- Leads magnetic flux from a small solenoid's steel can to its moving armature, below the coil.
- It fills a space 2.4 mm high, in 200,000 valves a year.
- Datum: the solenoid's centre line.
- Can: 12.2 x 9.2 mm inside, with a window 6 mm wide in one end, over the whole height of this space. The gap to it should be as small as assembly allows.
- Armature: 5.8 x 2.8 mm with 0.5 mm corners, sliding through the middle. It must not rub on the plate. It reaches down through the whole space, and the coil's bobbin guides it above, over 5.9 mm of its length, with 0.075 mm play a side.
- Four plastic pegs, 1.66 mm thick, pass through the space at ±4.85 mm lengthwise and ±3.2 mm across.
- Air that may be damp.

A flat piece that carries flux, by the hundred thousand, is a stamping in soft steel, zinc plated against damp.

At 12.1 x 9.1 mm it leaves 0.05 mm to the can on three sides. On the fourth, the end of a 4.5 mm arm stands in the can's window and passes little flux.

The opening is 6.5 x 3.5 mm with 0.85 mm corners, 0.35 mm clear of the armature all round when both are centred. Tilted in the bobbin, the armature's lower end strays 0.075 + 2.4 x 0.15 / 5.9 = 0.14 mm, and the plate can lie 0.12 mm off centre both lengthwise and across before it meets the pegs, which is 0.17 mm toward a corner. Together that is 0.31 mm, so the armature stays 0.04 mm clear. In an opening of 6.05 x 3.05 mm, 0.125 mm clear, it could rub: that is 0.18 mm too little. At 0.3 mm clear it could still just touch in the corners. The wider gap costs some of the solenoid's pull, which is to be measured on the first samples.

The pegs stand in the corners. Holes for them would leave thin slivers at the edge, so the corners are notched away instead, and the plate becomes a broad cross. Its arms are 4.5 and 7.8 mm wide and clear the pegs by 0.12 mm.

The narrowest web, between opening and notch, is about 1.4 mm. In one plate of 2.4 mm that web would be thinner than the sheet, and hard to punch cleanly. Two plates of 1.2 mm avoid this and fill the same height.

CAD program (FreeCAD, mm):

```python
"""Flux plate. Notched at the corners for the bobbin's pegs."""

import math

import FreeCAD as App
import Part
from FreeCAD import Vector

PILOT_W = 10
CAN_L = 13
CAN_T = 0.4
CORE_L = 5.8
CORE_W = 2.8
CORE_R = 0.5
FLUX_T = 1.2
FLUX_ARMS = (7.8, 4.5)


def rounded(corners):
    """A flat outline from (x, y, radius) corners, all of them square."""
    points = [Vector(x, y, 0) for x, y, radius in corners]
    arcs = []
    for i, (x, y, radius) in enumerate(corners):
        corner = points[i]
        back = (points[i - 1] - corner).normalize()
        ahead = (points[(i + 1) % len(points)] - corner).normalize()
        middle = corner + (back + ahead) * (radius * (1 - math.sqrt(0.5)))
        arcs.append((corner + back * radius, middle, corner + ahead * radius))
    edges = []
    for i, arc in enumerate(arcs):
        edges.append(Part.LineSegment(arcs[i - 1][2], arc[0]).toShape())
        edges.append(Part.Arc(*arc).toShape())
    return Part.Face(Part.Wire(edges))


def oblong(width):
    """An outline at an even distance round the solenoid's core."""
    x = (CORE_L + width - CORE_W) / 2
    y = width / 2
    radius = CORE_R + (width - CORE_W) / 2
    return rounded([(x, y, radius), (-x, y, radius), (-x, -y, radius), (x, -y, radius)])


CAN_INSIDE = (CAN_L - 2 * CAN_T, PILOT_W - 2 * CAN_T)
FLUX_HOLE = CORE_W + 0.7  # room for the armature's tilt and the plate's play on the pegs
FLUX_L, FLUX_W = (size - 0.1 for size in CAN_INSIDE)
FLUX_CORNER = [(FLUX_L, FLUX_ARMS[1]), FLUX_ARMS, (FLUX_ARMS[0], FLUX_W)]
FLUX_PLAN = [(a * x / 2, b * y / 2, FLUX_T / 2) for a, b in ((1, 1), (-1, 1), (-1, -1), (1, -1)) for x, y in FLUX_CORNER[::a * b]]

plate = rounded(FLUX_PLAN).extrude(Vector(0, 0, FLUX_T))
plate = plate.cut(oblong(FLUX_HOLE).extrude(Vector(0, 0, FLUX_T)))

result = plate
Part.show(result)
```
